This is the side wall of a hydraulic tank through which the pump draws its oil.

Datum: the tank's floor at mid-length, with y along the wall and z up. The wall closes the tank from y −220 to +220 and from the floor to z 580. At y +220 the roof sheet bends down into the end wall, with an outside radius of 6 mm. At y −220 the corner is square. An inner baffle 400 mm high meets the wall at y 0.

The suction stub sits at y 175, z 55. It has a 47.6 mm spigot 3 mm long, a 64 mm flange that lies on the outside, and a 38 mm bore. The pump draws 96 l/min and must never suck air; the oil can fall to 195 mm. Full, the oil stands 490 mm deep. Quantity: 40 a year.

A flat wall with one hole calls for a laser-cut blank of S235. I take 3 mm, which equals the stub's spigot, so the spigot ends flush inside.

The outline is 440 × 580 mm. One upper corner is rounded by 6 mm to follow the bend of roof and end wall; a square corner would stand proud of the seam. The other three stay square.

The hole is 48 mm, 0.4 mm over the spigot, which centres the stub for welding. Its 64 mm flange then covers 8 mm of wall all round. The top of the bore lies at 55 + 19 = 74 mm, so 121 mm of oil remains above it at the lowest level.

The baffle halves the span. With 4.2 kPa at the floor over about 217 mm, the sheet sees 0.0042 × 217² / (2 × 3²) = 11 MPa.

The model, in build123d:

```python
"""Tank port side, drawn flat: x runs along the wall (the brief's y), y is the height above the tank's floor (the brief's z), and z points out of the tank from the inner face."""

from build123d import *

TANK = (290, 440, 580)
TANK_T = 3
SUCTION_PORT = (175, 55)


def outline(points, mode=Mode.ADD):
    """A polygon; a corner with a third number is rounded by it."""
    corners = [p[:2] for p in points]
    turn = sum(a[0] * b[1] - a[1] * b[0] for a, b in zip(corners, corners[1:] + corners[:1]))
    face = Face(Wire.make_polygon(corners if turn > 0 else corners[::-1]))
    for x, y, radius in (p for p in points if len(p) > 2):
        face = face.fillet_2d(radius, [face.vertices().sort_by_distance((x, y, 0))[0]])
    add(face, mode=mode)


def post(d, z, places=((0, 0),), mode=Mode.ADD):
    """Cylinders between two heights at each place."""
    with Locations(*places):
        with Locations((0, 0, sum(z) / 2)):
            Cylinder(d / 2, abs(z[1] - z[0]), mode=mode)


def make_tank_side():
    with BuildPart() as plate:
        with BuildSketch():
            outline([(-TANK[1] / 2, 0), (TANK[1] / 2, 0), (TANK[1] / 2, TANK[2], 2 * TANK_T), (-TANK[1] / 2, TANK[2])])
        extrude(amount=TANK_T)
    return plate.part


with BuildPart() as plate:
    add(make_tank_side())
    post(48, (0, TANK_T), [SUCTION_PORT], Mode.SUBTRACT)

result = plate.part
```
